Two brackets carry the wooden grips of a samovar that is lifted full of hot water. Measure from the tank's wall at the bracket's mid-height: out from the wall, and up along it.

- The wall is a cylinder of radius 105 mm, stainless, 0.76 mm thick. The bracket is spot welded to it.
- From 17 mm up, the wall turns outward into a bulge, which stands its full 19 mm out from about 33 mm up. The lid's edge stands 25 mm out at about 58 mm up. Touch neither.
- The grip is a 54 mm long wooden bar with flat ends of Ø18.6. Its axis is horizontal, along the wall, 57.5 mm out and 50 mm up. An M5 rod through it, with a nut at each end, clamps it.
- Load: 160 N upward on the grip, without visible lasting bend.
- The part is in plain sight and gets hot.
- Make 40,000 a year.

Everything comes from one strip of 1.52 mm stainless 304 in a progressive die: pierce, notch, curve the plate, fold two arms, cut off, then polish.

The arms stand 54 mm apart, so the grip's ends are clamped directly between them. Each arm leaves the wall low, rises outside the bulge with about 2.5 mm of clearance, and ends in a round eye of 10 mm radius with a Ø5.5 hole. Because the sheet stands on edge, 80 N per arm bends a section about 16 mm deep. At 35 mm from the load that is about 45 MPa, well below yield.

Lifting tries to peel the lower end of the plate off the wall: 160 × 57.5 = 9,200 Nmm. The plate therefore reaches further down than up, about 30 mm against 16 mm, to lengthen the lever of its welds. It follows the wall within 0.2 mm, close enough for spot welding. The folds have a 3 mm inside radius.

The part in CadQuery (millimetres):

```python
"""Bracket."""

from math import radians, tan
import cadquery as cq

PLATE_T = 1.52
M5_CLEAR = 5.5
TANK_R = 105
GRIP_L = 54
GRIP_OUT = 57.5
GRIP_UP = 50
EYE_R = 10
ROD_L = 68
ARM_Y, ROOT_H, WRAP, WRAP_R, BEND_R = GRIP_L / 2 + PLATE_T, 10.5, 9.5, 55, 3
WRAP_Y = TANK_R * tan(radians(WRAP / 2))
HEEL = (WRAP_Y - ARM_Y) * tan(radians(WRAP))
ARM = [(19, ROOT_H, 4), (18.5, 36, 1), (21.5, 38, 1), (35, GRIP_UP + EYE_R, 26),
       *[(GRIP_OUT + EYE_R, GRIP_UP + up, EYE_R - 0.1) for up in (EYE_R, -EYE_R)], (41, GRIP_UP - EYE_R, 6), (39, 9, 5), (23, -5, 40), (4, -ROOT_H, 10)]
PLATE = [(0, 17, 12), (21, ROOT_H, 1), (21, -ROOT_H, 1), (0, -38, 12)]


def outline(plane, corners):
    """A closed wire on a plane from (x, y, corner radius)."""
    points = [cq.Vector(x, y, 0) for x, y, r in corners]
    arcs = []
    for i, (x, y, r) in enumerate(corners):
        back = (points[i - 1] - points[i]).normalized()
        ahead = (points[(i + 1) % len(points)] - points[i]).normalized()
        setback = r / tan(back.getAngle(ahead) / 2)
        arcs.append((points[i] + back * setback, points[i] + ahead * setback, r))

    first = arcs[0][1]
    wire = cq.Workplane(plane).moveTo(first.x, first.y)
    for start, end, r in arcs[1:] + arcs[:1]:
        wire = wire.lineTo(start.x, start.y)
        if r:
            wire = wire.tangentArcPoint((end.x, end.y), relative=False)
    return wire.close()


def mirrored(half):
    """Corners on +x and their mirror image."""
    return half + [(-x, y, r) for x, y, r in reversed(half) if x]


reach = 2 * GRIP_OUT
half = [(reach, ARM_Y, 0), (HEEL, ARM_Y, BEND_R + PLATE_T), (0, WRAP_Y, WRAP_R)]
section = half + [(x, -y, r) for x, y, r in reversed(half)]

# The bent sheet, open towards the grip once it is trimmed to the outlines
sheet = (
    outline("XY", section)
    .extrude(reach, both=True)
    .cut(outline("XY", section).offset2D(-PLATE_T).extrude(reach, both=True))
)

arms = outline("XZ", [(HEEL, -ROOT_H, 0), (HEEL, ROOT_H, 0), *ARM]).extrude(ARM_Y + 1, both=True)
plate = outline("YZ", mirrored(PLATE)).extrude(2 * PLATE_T, both=True)
rod = (
    cq.Workplane("XZ", origin=(GRIP_OUT, 0, GRIP_UP))
    .circle(M5_CLEAR / 2)
    .extrude(ROD_L / 2, both=True)
)

result = arms.union(plate).intersect(sheet).cut(rod)
```
